Ten times a year, a 37 mm gearmotor has to be hung on a stand so that it can tilt. From the centre of the motor's face, its boss (12 mm across, 6 mm high) lies 7 mm below, six M3 holes 3.4 mm deep lie on a 31 mm circle, the first 30° from straight down, and a 16 mm hub spins on the boss's axis from 6.5 mm ahead; the stand's knuckle, 6 mm thick, 7 mm in radius and bored 4.2 mm, is centred 30 mm below and 2 mm behind, with a 147° notch of 4.8 mm floor radius, centred 14.5° rearward of upright, whose ends must stop the motor 19° nose-down and 48° nose-up. An M4 screw with a 12 mm washer and a nut 7 mm across flats squeezes the joint with 350 N, and the stops take 0.76 N m in a dry room.

The part joins a motor seat to a hinge fork. The seat is a 44 mm ring with a pocket 37.8 mm across and 8 mm deep. A 12.3 mm hole takes the boss and clocks the motor. The face is 4 mm thick, which leaves 2.5 mm to the hub. M3 × 5 screws, sunk 1.9 mm, enter the motor by 2.9 of its 3.4 mm.

The fork's gap is 6.2 mm between cheeks 2.9 mm thick. The stops need a tooth of 147 − 67 = 80°. It is 5 mm wide, so a 0.6 mm slit on each side lets the cheeks close. At 6 mm radius, 0.76 N m puts 127 N on about 10 mm² of flank, or 13 MPa. The tooth's hollow tip sits on the notch's floor and lines up the holes. The nut is pressed into a 6.9 mm hexagon, so one key sets the hinge.

I print it in PETG, face down, so the layers run along the fork. The screw seats are bridged, and the pivot hole is drilled through both cheeks.

The model, in build123d:

```python
"""Mount. The origin is on the motor's axis at the mount's front face, 4 mm ahead of the motor's face; +X points down and +Z rearward."""

from build123d import *

motor_rise = 30  # pivot to the motor's axis
shaft_offset = 7  # the shaft lies this far below the motor's axis
post_t = 6
knuckle_r = 7
seat_r, pivot_hole_d = 4.8, 4.2
lead_in = 0.5
hole_chamfer = 0.3
mount_d, mount_t, mount_face, mount_edge = 44, 12, 4, 1.2
pocket_play, boss_play = 0.8, 0.3
m3_hole_d, counterbore_d, counterbore_depth = 3.4, 6, 1.9
print_layer = 0.1
fork_w = 12
fork_play, slot_reach, slot_round = 0.2, 9, 0.3
tooth_arc, tooth_w, seat_play = 80, 5, 0.2
nut_boss_d, nut_boss_t, nut_pocket_depth, nut_press = 10, 1, 1.8, 0.1
nut_seat = fork_w / 2 + nut_boss_t - nut_pocket_depth
nut_flats = 7
gearbox_d = 37
bolt_circle = 31
bolt_count = 6
boss_d = 12
ON = (Align.CENTER, Align.CENTER, Align.MIN)


def polar(r, angle):
    return Vector(r, 0).rotate(Axis.Z, angle)


bolts = [polar(bolt_circle / 2, (k + 0.5) * 360 / bolt_count) for k in range(bolt_count)]


def arc_band(inner, outer, arc):
    """A part of a ring, centred on +x."""
    with BuildSketch() as band:
        with BuildLine():
            for r in (inner, outer):
                CenterArc((0, 0), r, -arc / 2, arc)
            for a in (-arc / 2, arc / 2):
                Line(polar(inner, a), polar(outer, a))
        make_face()
    return band.sketch


pivot, pocket_r, boss_r = (motor_rise, mount_t / 2), (gearbox_d + pocket_play) / 2, (boss_d + boss_play) / 2
with BuildPart() as mount:
    Cylinder(mount_d / 2, mount_t, align=ON)
    chamfer(mount.edges().sort_by(Axis.Z)[0], mount_edge)  # this edge lies on the printer's bed, so it isn't round
    fillet(mount.edges().sort_by(Axis.Z)[-1], mount_edge)
    # Fork, flush with the face
    with BuildSketch(Plane.XZ):
        with Locations(pivot):
            Circle(knuckle_r)
            Rectangle(motor_rise - pocket_r - 1, mount_t, align=(Align.MAX, Align.CENTER))
        split(bisect_by=Plane.ZX)
    extrude(amount=fork_w / 2, both=True)
    with BuildSketch(Plane.XY.offset(mount_t / 2)):
        with Locations((motor_rise - slot_reach, 0)):
            RectangleRounded(mount_d, post_t + fork_play, slot_round, align=(Align.MIN, Align.CENTER))
    extrude(amount=mount_t, both=True, mode=Mode.SUBTRACT)
    chamfer([e for e in mount.edges().filter_by(GeomType.CIRCLE) if abs(e.radius - knuckle_r) < 0.01], lead_in)
    # Tooth: its hollow tip seats on the knuckle and its flanks meet the stops; a slit on each side lets the cheeks close
    tooth = arc_band(seat_r + seat_play, motor_rise - pocket_r, tooth_arc)
    with BuildSketch(Plane.XZ):
        with Locations(pivot):
            add(tooth, rotation=180)
            Rectangle(2 * slot_reach, mount_t, mode=Mode.INTERSECT)
    extrude(amount=tooth_w / 2, both=True)
    # Boss and pocket into which the pivot's nut is pressed
    with Locations(Plane.XZ.offset(fork_w / 2) * Pos(pivot)):
        Cone(nut_boss_d / 2 + nut_boss_t - hole_chamfer, nut_boss_d / 2, nut_boss_t, align=ON)
    with BuildSketch(Plane.XZ.offset(nut_seat)):
        with Locations(pivot):
            RegularPolygon((nut_flats - nut_press) / 2, 6, major_radius=False, rotation=30)
    extrude(amount=nut_pocket_depth, mode=Mode.SUBTRACT)
    chamfer(mount.faces().filter_by(Plane.XZ).sort_by(Axis.Y)[0].inner_wires()[0].edges(), hole_chamfer)
    with Locations(Plane.XZ.offset(-fork_w / 2) * Pos(pivot) * Rot(180, 0, 0)):
        CounterSinkHole(pivot_hole_d / 2, pivot_hole_d / 2 + hole_chamfer, counter_sink_angle=90)
    # Seat for the face of a 37 mm gearmotor: pocket, hole for the off-centre boss, six M3 on a 31 circle
    with Locations((0, 0, mount_t)):
        Hole(pocket_r, mount_t - mount_face)
    chamfer(mount.edges(Select.LAST).filter_by(GeomType.CIRCLE).sort_by(Axis.Z)[-1], lead_in)
    with Locations((shaft_offset, 0, mount_face)):
        CounterSinkHole(boss_r, boss_r + lead_in, counter_sink_angle=90)
    with Locations(*[Pos(at) * Rot(180, 0, 0) for at in bolts]):
        CounterBoreHole(m3_hole_d / 2, counterbore_d / 2, counterbore_depth)
    # Each screw's seat is bridged in two layers, first along the hole and then across it
    with BuildSketch(Plane.XY.offset(counterbore_depth)):
        with Locations(*bolts):
            Circle(counterbore_d / 2)
            Rectangle(counterbore_d, m3_hole_d, mode=Mode.INTERSECT)
    extrude(amount=print_layer, mode=Mode.SUBTRACT)
    with Locations(*[Pos(at.X, at.Y, counterbore_depth) for at in bolts]):
        Box(m3_hole_d, m3_hole_d, 2 * print_layer, align=ON, mode=Mode.SUBTRACT)

result = mount.part
```
